Each shoulder motor of a ceiling-hung robot sticks out of its housing and needs a removable watertight cover. From the housing's milled face, an adapter 165 mm across ends at 6 mm; the motor is 130 mm square to 20 mm, then eight-sided, 128 mm across its flats; a power socket reaches 102 mm above its axis, the encoder's plug 88 mm from the axis at 232 mm, and a cap 84 mm across ends at 252 mm. M5 threads lie 104.5 mm either side of the axis at heights of +50 and −54 mm, and 36 mm either side at +131.5 and −135.5 mm. A rubber gasket, 1.5 mm thick and 200 × 260 mm outside with corners rounded by 76 mm and a 5 mm strip, is centred 2 mm below the axis and wants a fifth of squeeze. The milled face ends at a step 139 mm above the axis, under the robot's overhanging deck. It is hosed daily; our foundry makes 600 a year.

A deep, closed shape at 600 a year suits a sand casting. I use A356 with 5 mm walls, painted white.

The body is 198 × 258 mm at its root and 188 × 235 mm at its closed end, 278 mm from the joint. The taper lets the pattern out, and 21 mm stay free beyond the encoder's cap. The end is rounded by 36 mm, so water runs off.

The flange stands out 11 mm, which leaves 1 mm below the step, and carries eight 5.5 mm holes. It is 8.5 mm thick once the joint is faced, and the screw seats are milled back to 6.5 mm for a flat bearing. The 32 mm cutter comes in from the flange's edge and reaches 4.75 mm past each screw's centre: enough for the 8.5 mm head, and still clear of the wall.

A ledge 1.2 mm deep holds the gasket, so the metal rim closes on the housing and sets the squeeze at 20%. It lies inside the screws, which keeps their holes out of the sealed space.

CAD program (CadQuery, mm):

```python
"""Motor cover. z runs along the motor's axis, out of the housing, whose milled face lies at 160; y points down, but COVER_ROOT and COVER_TIP give their bottom and top as heights above the axis."""

import math
import cadquery as cq

CLEAR = {3: 3.4, 4: 4.5, 5: 5.5, 6: 6.6, 8: 9, 10: 11}
GASKET_STOP = (4.1, 8, 1.2)  # bore, outside, width
HOUSING_FACE = 160
GASKET_SET = GASKET_STOP[2]
COVER_REBATE = 1.5
COVER_ROOT, COVER_TIP = (198, -131, 127, 75), (188, -114, 121, 72)
COVER_END, COVER_ROUND, COVER_WALL, COVER_LIP, COVER_FLANGE = 438, 36, 5, 11, 8.5
COVER_SEAT = 6.5
COVER_SPOTFACE = 32
COVER_SPOT_REACH = 4.75
COVER_SCREWS = [(x * s, y) for s in (-1, 1) for x, y in ((104.5, -50), (104.5, 54), (36, -131.5), (36, 135.5))]


def above(z):
    return cq.Workplane("XY", origin=(0, 0, z))


COVER_RIM = HOUSING_FACE - 2.5  # as cast


def cover_section(z, sizes, grow=0):
    width, bottom, top, corner = sizes
    section = cq.Sketch().rect(width + 2 * grow, top - bottom + 2 * grow).vertices().fillet(corner + grow)
    return section.moved(cq.Location((0, -(bottom + top) / 2, z)))


def cover_body(wall=0):
    return (
        cq.Workplane("XY")
        .placeSketch(cover_section(COVER_RIM, COVER_ROOT, -wall), cover_section(COVER_END - wall, COVER_TIP, -wall))
        .loft()
        .faces(">Z")
        .edges()
        .fillet(COVER_ROUND - wall)
    )


def cover_skin():
    lip = (
        cq.Workplane("XY")
        .placeSketch(
            cover_section(COVER_RIM, COVER_ROOT, COVER_LIP),
            cover_section(HOUSING_FACE + COVER_FLANGE, COVER_ROOT, COVER_LIP - 0.3),
        )
        .loft()
    )
    return cover_body().union(lip)


def cover_spotfaces():
    """The middle of each screw's spot face, square off the wall."""
    width, bottom, top, corner = COVER_ROOT
    middles = []
    for x, y in COVER_SCREWS:
        outward = cq.Vector(
            x - math.copysign(width / 2 - corner, x), y - min(max(y, corner - top), -bottom - corner), 0
        ).normalized()
        middle = cq.Vector(x, y, 0) + outward * (COVER_SPOTFACE / 2 - COVER_SPOT_REACH)
        middles.append((middle.x, middle.y))
    return middles


cover = (
    cover_skin()
    .cut(cover_body(COVER_WALL))
    .cut(above(HOUSING_FACE).rect(400, 400).extrude(-20))
    .cut(cq.Workplane("XY").placeSketch(cover_section(HOUSING_FACE, COVER_ROOT, COVER_REBATE)).extrude(GASKET_SET))
    .cut(above(HOUSING_FACE).pushPoints(COVER_SCREWS).circle(CLEAR[5] / 2).extrude(COVER_FLANGE))
    .cut(above(HOUSING_FACE + COVER_SEAT).pushPoints(cover_spotfaces()).circle(COVER_SPOTFACE / 2).extrude(4))
)

result = cover
```
